This is the left side plate of a robot's forearm, which carries up to 27 N m from the elbow drive to the wrist; 300 a year, indoors. Take x from the wrist axis toward the elbow, z up and y from the link's middle: the wrist actuator's face lies at y = 25.5 with six M3 on a 50 mm circle round a turning 34 mm output, and the elbow plate lies against the outside at y = 36.5, centred at x = 213, with four M3 screws on a 28 mm circle and two 3 mm pins pressed into this plate, a dowel at (203.1, 9.9) and a diamond pin at (222.9, -9.9). Between them a core, only 13 mm wide from x = 70 to 165, takes tapping screws at x = 42.5, z = 13.5 and -7, a tail block takes three more at (253.5, 15), (264.5, 15) and (253.5, 3.5), and an outer panel is screwed through at x = 120 and 158, z = 13.5.

The plate has to join faces at three different distances from the middle, so it is one 5 mm sheet of 5052 with four 45° bends of 8 mm inside radius. It stands on edge, 32.5 mm deep in the waist, so the load bends it in its stiff direction. If it carried all 27 N m there, the section through a panel hole would see about 38 MPa, against a yield of 193. The sloped parts twist as well, and they set the thickness: at 45° they take 19 N m of it as torsion. In 3 mm sheet that would make about 208 MPa of shear, where the sheet yields at 111, so it would be too weak there from about 14 N m; 4 mm would still see 119. In 5 mm sheet the 19 N m meet 0.30 × 32.5 × 5² = 244 mm³, which makes about 78 MPa. A load test still has to settle the twist.

The thickness goes outward at wrist and waist, where 0.5 mm stays free to the turning wrist plate, and inward at the elbow. The neighbours' designers are asked for the room on this side: core and panel give way by up to 2.6 mm along the bends, and the tail block becomes 2 mm narrower. The wrist actuator's screws and the tapping screws become 2 mm longer, M3x10 and 3x14.

The screw and dowel holes are drilled in a jig after bending, which keeps bend errors out of the distance between wrist and elbow. A 35.5 mm window clears the turning output. Four holes are tapped for the elbow plate's M3x10 screws, since 5 mm of aluminium holds enough thread without nuts. The long cut edges are brushed, then the plate is anodised and its two pin holes are reamed for the press fit.

CAD program (CadQuery, mm):

```python
"""Forearm plate left. It lies on the -y side, so distances from the link's middle are negative y here."""

import math
import cadquery as cq

M3 = 3
M3_CLEAR = 3.4
M3_SINK = 6.72
TAPPER_SINK = 6
DOWEL_D = 3
SHEET, BEND_R = 5, 8  # the twist in the slopes sets the sheet's thickness
LARGE_LENGTH, SMALL_LENGTH = 56, 45  # actuators
OUTPUT_PROUD = 1
FRONT_PCD = 50
SPACER_T, CENTRE_HOLE, WINDOW_D = 4.5, 14, 35.5
REAR_T = 6
STANDOFF = OUTPUT_PROUD + SPACER_T  # from the elbow actuator's face to the elbow plate
UPPER_HALF, FORE_HALF = (LARGE_LENGTH + REAR_T) / 2, (SMALL_LENGTH + REAR_T) / 2
FORK_HALF = UPPER_HALF + STANDOFF
END_R = 29
FORE_TOP, FORE_BOTTOM, FORE_WAIST, FORE_KNEE, FORE_BEND, TAIL_BEND = 19.5, -13, 6.5, 34, 51, 192.5
ELBOW_X = 213
ELBOW_PCD = 28
ELBOW_BOSS_R = 19
FORE_HEEL, TAIL_FRONT, TAIL_TIP, TAIL_HEEL = (18, -27), 248, 273, (256.5, -2.5)
FORE_SCREWS = [(42.5, 13.5), (42.5, -7)]
TAIL_SCREWS = [(253.5, 15), (264.5, 15), (253.5, 3.5)]
FORE_PANEL_SCREWS = [(120, 13.5), (158, 13.5)]


class Round(tuple):
    """A circle (x, y, r) that an outline wraps, anticlockwise."""


def contour(plane, *nodes):
    """An anticlockwise outline through corners (x, y), rounded corners (x, y, r) and round the circles Round((x, y, r))."""
    spots = [cq.Vector(n[0], n[1]) for n in nodes]
    radii = [n[2] if isinstance(n, Round) else 0 for n in nodes]
    runs = []
    for i in range(len(nodes)):
        k = (i + 1) % len(nodes)
        gap = spots[k] - spots[i]
        angle = math.atan2(gap.y, gap.x) - math.asin((radii[k] - radii[i]) / gap.Length)
        way = cq.Vector(math.cos(angle), math.sin(angle))
        out = cq.Vector(way.y, -way.x)
        runs.append([spots[i] + out * radii[i], spots[k] + out * radii[k], way])
    for i, node in enumerate(nodes):
        before, after = runs[i - 1], runs[i]
        if len(node) == 3 and not isinstance(node, Round):
            back = node[2] * math.tan(before[2].getAngle(after[2]) / 2)
            before[1], after[0] = before[1] - before[2] * back, after[0] + after[2] * back
    outline = cq.Workplane(plane).moveTo(runs[0][0].x, runs[0][0].y)
    for i, run in enumerate(runs):
        k = (i + 1) % len(nodes)
        outline = outline.lineTo(run[1].x, run[1].y)
        if len(nodes[k]) == 3:
            outline = outline.tangentArcPoint((runs[k][0].x, runs[k][0].y), relative=False)
    return outline.close()


def left(x, z, half):
    """A workplane on the plate's outer face, with its z pointing out of the work."""
    return cq.Workplane("XZ", origin=(x, -half, z))


def joggle(bends, off):
    """Corners (x, half width, radius) of a line that lies off outside the middle of a joggled plate."""
    shift, middle = off * math.tan(math.radians(22.5)), BEND_R + SHEET / 2
    return [(x + way * shift, half + off, middle + turn * off) for (x, half), way, turn in zip(bends, (1, 1, -1, -1), (1, -1, -1, 1))]


def on_left(nodes):
    return [(n[0], -n[1], *n[2:]) for n in nodes]


def edge_line(bends, off, x0, x1):
    return [(x0, bends[0][1] + off), *joggle(bends, off), (x1, bends[-1][1] + off)]


FORE_STEP = FORE_HALF - FORE_WAIST
TAIL_HALF = FORK_HALF - SHEET
FORE_BENDS = [(x, half + SHEET / 2) for x, half in ((FORE_BEND, FORE_HALF), (FORE_BEND + FORE_STEP, FORE_WAIST), (TAIL_BEND - TAIL_HALF + FORE_WAIST, FORE_WAIST), (TAIL_BEND, TAIL_HALF))]
FORE_OUT = FORE_HALF + SHEET


def joggled_strip(bends, x0, x1):
    """The left plate seen from above."""
    return contour("XY", *on_left(edge_line(bends, SHEET / 2, x0, x1)), *on_left(edge_line(bends, -SHEET / 2, x0, x1))[::-1])


def tail_nodes():
    return [(*TAIL_HEEL, 4), (TAIL_TIP + 3, FORE_TOP, 2)]


def fore_plate_nodes():
    return [(25, FORE_TOP, 8), Round((0, 0, END_R)), (*FORE_HEEL, 4), (FORE_KNEE, FORE_BOTTOM, 6), (ELBOW_X - 16, FORE_BOTTOM, 3), Round((ELBOW_X, 0, ELBOW_BOSS_R)), (TAIL_FRONT - 8, TAIL_HEEL[1] - 3, 10), *tail_nodes()]


plate = (
    contour("XZ", *fore_plate_nodes())
    .extrude(FORK_HALF + 1, both=True)
    .intersect(joggled_strip(FORE_BENDS, -40, TAIL_TIP + 10).extrude(40, both=True))
)

# actuator end
plate = (
    plate.copyWorkplane(left(0, 0, FORE_OUT))
    .pushPoints([(0, 0)])
    .hole(WINDOW_D)
    .polarArray(FRONT_PCD / 2, 0, 360, 6)
    .cskHole(M3_CLEAR, M3_SINK, 90)
    .pushPoints(FORE_SCREWS)
    .cskHole(M3_CLEAR, TAPPER_SINK, 90)
)

# tail
plate = (
    plate.copyWorkplane(left(0, 0, FORK_HALF))
    .pushPoints(TAIL_SCREWS)
    .cskHole(M3_CLEAR, TAPPER_SINK, 90)
)

# elbow, with a dowel and a diamond pin between the screws
off = ELBOW_PCD / 2 * math.sin(math.radians(45))
plate = (
    plate.copyWorkplane(left(ELBOW_X, 0, FORK_HALF))
    .pushPoints([(0, 0)])
    .hole(CENTRE_HOLE)
    .polarArray(ELBOW_PCD / 2, 0, 360, 4)
    .hole(M3)  # tapped for the elbow plate's screws
    .pushPoints([(-off, off), (off, -off)])
    .hole(DOWEL_D)
)

# panel screws in the waist
plate = (
    plate.copyWorkplane(left(0, 0, FORE_WAIST + SHEET))
    .pushPoints(FORE_PANEL_SCREWS)
    .hole(M3_CLEAR)
)

result = plate
```
